This is the body of a single-use freezer vial. It holds 1.8 mL of watery sample, which grows 9% on freezing. Heights are from the bench.

- Cap: plug thread 10.85 mm crest, 9.75 mm root, 2.8 mm pitch, one start, right hand. Closed, the plug ends 8.0 mm below the tube's rim and may go 0.2 mm deeper. Its thread starts 0.4 mm above that end.
- A soft ring, 9.7 to 12.6 mm across, seals on the rim.
- Rim no higher than 39.5 mm; body passes a 12.7 mm hole.
- A rack floor, made to suit, must stop it turning against 80 N mm.
- Stands at 8° of tilt with the 0.7 g cap on, whose centre of gravity is about level with the rim.
- 8.5 mm clear for a pipette that reaches the last drop.
- Fill readable from outside, 0.5 to 1.8 mL by 0.1 mL.
- 95 kPa inside, 30 N pull on the thread, -196 to +121 °C, DMSO, ethanol wipes. Kept in the vapour over liquid nitrogen, never under it, and autoclaved with the cap loosened.
- Ten million a year, at low cost.

The sample must be visible and the tube must stand 121 °C cheaply, so it is clear medical PP, injection moulded on an unscrewing core.

The bore widens from 9.8 to 10.0 mm, no wider than the thread's crests, so the core can leave. A half-ball bottom gathers the last drop. The 1.8 mL level lies at 27.2 mm and the plug ends at 31.1 mm, which leaves 0.30 mL of air for 0.16 mL of growth.

The thread groove is 11.1 mm wide with 0.6 mm of wall behind it. At 95 kPa that wall sees 0.095 × 5.55 / 0.6 = 0.9 MPa. A lead-in opens to 11.4 mm at the rim.

Six fins let the tube stand to about 10°, key it in the rack and hold it while the core turns. The gate's pip stays 0.85 mm above the bench.

The ticks are 0.08 mm deep. By the time it is cold the barrel shrinks by more than that, 1.6% of its 6 mm radius or 0.096 mm. It leaves the cavity warm, with part of that still to come, but the core is out by then and the wall gives the few hundredths left, so the cavity needs no slides.

The part in build123d (millimetres):

```python
"""Tube."""

from math import degrees, pi, radians, tan
from build123d import *

TUBE_D = 12.4  # at the rim; standard cryovial, for box and rack holes of 12.7 to 13.8
TUBE_H = 39.1
BOWL_D = 11.7
BOWL_Z = 7.0  # centre of the round bottom
STEP_D = 12.0  # where the barrel begins
STEP_Z = 7.5
BORE_D = 9.8  # at the bowl
MOUTH_D = 11.4  # lead-in
MOUTH_DEPTH = 0.5
RIM_R = 0.1
PIP_D = 1.0  # the gate's pip under the bowl, well clear of the bench
PIP_H = 0.3
PIP_Z = BOWL_Z - BOWL_D / 2 - PIP_H
FINS = 6
FIN_T = 1.1
FIN_D = 11.5  # across the heels
FIN_SOLE_R = 3.2  # where the sole turns up toward the bowl
FIN_SLOPE = 45
FIN_HEEL_R = 0.7
FIN_EDGE_R = 0.2  # edges and roots
FIN_DRAFT = 0.5
MARKS = range(500, 1801, 100)  # microlitres
MAIN_MARKS = (500, 1000, 1500, 1800)
MAIN_TICK = (0.7, 38)
TICK = (0.45, 29)
TICK_DEPTH = 0.08  # these are inked dishes, shallower than the barrel shrinks
FIN_ANGLE = 48  # from the scale's middle to the first fin
THREAD_D = 11.1  # one size for both; the tube's is 11.1 / 10.0, the cap's runs 0.25 smaller at crest and root
THREAD_DEPTH = 0.55
BORE_TOP_R = THREAD_D / 2 - THREAD_DEPTH  # no wider than the crests, so that the core unscrews
RING_T = 1.7
SQUEEZE = 0.3  # the rim sinks so far into the ring
OVERTRAVEL = 0.2  # then the thread bottoms in its groove, with the ring squeezed 29%
PLUG_L = 9.4
NOSE_H = 0.4
RING_Z = TUBE_H - SQUEEZE
CAP_Z = RING_Z + RING_T
THREAD_FOOT_Z = CAP_Z - PLUG_L + NOSE_H - OVERTRAVEL
BORE_TOP_Z = THREAD_FOOT_Z - THREAD_DEPTH
STANDING = (Align.CENTER, Align.CENTER, Align.MIN)


def taper(height, angle):
    return height * tan(radians(angle))


def barrel_r(z):
    return (STEP_D + (TUBE_D - STEP_D) * (z - STEP_Z) / (TUBE_H - STEP_Z)) / 2


def level(microlitres):
    """Height of that fill: a half ball, then a slender cone."""
    r = BORE_D / 2
    slope = (BORE_TOP_R - r) / (BORE_TOP_Z - BOWL_Z)
    above_bowl = microlitres - 2 / 3 * pi * r**3
    return BOWL_Z + ((r**3 + 3 * slope * above_bowl / pi) ** (1 / 3) - r) / slope


def fin():
    """One fin along +x; its top and inner edge end in the bowl."""
    knee = (FIN_SOLE_R / 3, taper(2 * FIN_SOLE_R / 3, FIN_SLOPE))
    top = BOWL_Z - FIN_EDGE_R
    with BuildPart() as part:
        with BuildSketch(Plane.XZ) as outline:
            Polygon((FIN_SOLE_R, 0), (FIN_D / 2, 0), (FIN_D / 2 + taper(top, FIN_DRAFT), top), (knee[0], top), knee, align=None)
            fillet(outline.vertices().group_by(Axis.Y)[0], FIN_HEEL_R)
        extrude(amount=FIN_T / 2, both=True)
        draft(part.faces().filter_by(Axis.Y), Plane.XY.offset(top / 2), -FIN_DRAFT)
        flanks = part.faces().sort_by(SortBy.AREA)[-2:]
        fillet([e for e in flanks.edges() if e.center().Z < top - FIN_T and e.center().X > knee[0] + FIN_EDGE_R], FIN_EDGE_R)
    return part.part


def tick(z, width, arc):
    """The hollow of one tick: a shallow arc in section, with round ends."""
    r = (width**2 / 4 + TICK_DEPTH**2) / (2 * TICK_DEPTH)
    centre = barrel_r(z) - TICK_DEPTH + r
    end = degrees(width / 2 / barrel_r(z))
    with BuildPart() as part:
        with BuildSketch(Plane.XZ):
            with Locations((centre, z)):
                Circle(r)
        revolve(axis=Axis.Z, revolution_arc=arc - 2 * end)
        with Locations((0, 0, z)), PolarLocations(centre, 2, 0, arc - 2 * end, endpoint=True):
            Sphere(r, rotation=(90, 0, 0))
    return Rot(0, 0, end - MAIN_TICK[1] / 2) * part.part


one_fin = fin()
ticks = [tick(level(mark), *(MAIN_TICK if mark in MAIN_MARKS else TICK)) for mark in MARKS]
with BuildPart() as tube:
    # Bowl and barrel
    with BuildSketch(Plane.XZ):
        with BuildLine():
            bowl = CenterArc((0, BOWL_Z), BOWL_D / 2, -90, 90)
            Polyline(bowl @ 1, (STEP_D / 2, STEP_Z), (TUBE_D / 2, TUBE_H), (0, TUBE_H), bowl @ 0)
        make_face()
    revolve(axis=Axis.Z)
    # Star foot
    with PolarLocations(0, FINS, FIN_ANGLE):
        add(one_fin)
    fillet(tube.edges(Select.NEW), FIN_EDGE_R)
    # Gate pip
    with Locations((0, 0, PIP_Z)):
        Cylinder(PIP_D / 2, 2 * PIP_H, align=STANDING)
    # Bore, thread and mouth
    with BuildSketch(Plane.XZ):
        with BuildLine():
            bowl = CenterArc((0, BOWL_Z), BORE_D / 2, -90, 90)
            Polyline(bowl @ 1, (BORE_TOP_R, BORE_TOP_Z), (THREAD_D / 2, THREAD_FOOT_Z),
                     (THREAD_D / 2, TUBE_H - MOUTH_DEPTH), (MOUTH_D / 2, TUBE_H), (0, TUBE_H), bowl @ 0)
        make_face()
    revolve(axis=Axis.Z, mode=Mode.SUBTRACT)
    fillet(tube.edges().group_by(Axis.Z)[-1], RIM_R)
    # Ticks, each at the level of its volume
    add(ticks, mode=Mode.SUBTRACT)

result = tube.part
```
